Please design the stiff core of the wall that separates watches from glasses in a lined box.

Heights are from the top of the floor pad, on which the core stands. The front and rear liners are 180.5 mm apart, and the wall runs between them. On one side stand foam watch pillows, 36 mm high. From their edge to the far liner there are 170 mm, of which the glasses need 150 mm. The lid closes 49.5 mm above the pad.

The core is covered in 0.5 mm velour, folded over its top and down both faces. A cross divider is glued to one face at mid-length, and two more to the other, 30.75 mm either side of the middle. The load is only the push of a hand placing a pillow. The room is dry. Quantity: 20,000 a year.

The core only has to stand straight and give glue a surface, so I use 3 mm greyboard cut on a steel-rule die. With velour on both faces the wall is 4 mm thick, which leaves the glasses 166 mm.

It is a plain rectangle, 180.5 mm long, to fill the space between the liners. The side dividers butt against it, so it needs no slots.

The card is 33.5 mm high. The velour rounds over its top and brings the wall to 35 mm, just under the top of the pillows. A watch strap can then be gripped from above, while the pillow is still guided over almost its full height.

The part in CadQuery (millimetres):

```python
"""Centre divider card."""

import cadquery as cq

WIDTH = 335
DEPTH = 200
SKIN = 0.5  # leatherette, velour and base felt
WALL = 6
LINER_CARD, DIVIDER_CARD = 1.5, 3  # greyboard
RIM = WALL + 2 * SKIN  # a wrapped wall
LINER = LINER_CARD + 2 * SKIN
INSIDE = (WIDTH - 2 * RIM, DEPTH - 2 * RIM)
TIER_D = INSIDE[1] - 2 * LINER - SKIN
GRID_H = 35
LONG_DIVIDER = (TIER_D, GRID_H, DIVIDER_CARD)


def card(length, height, thickness):
    return cq.Workplane("XY").box(
        length, thickness, height - SKIN - thickness / 3, centered=(True, True, False)
    )


result = card(*LONG_DIVIDER)
```
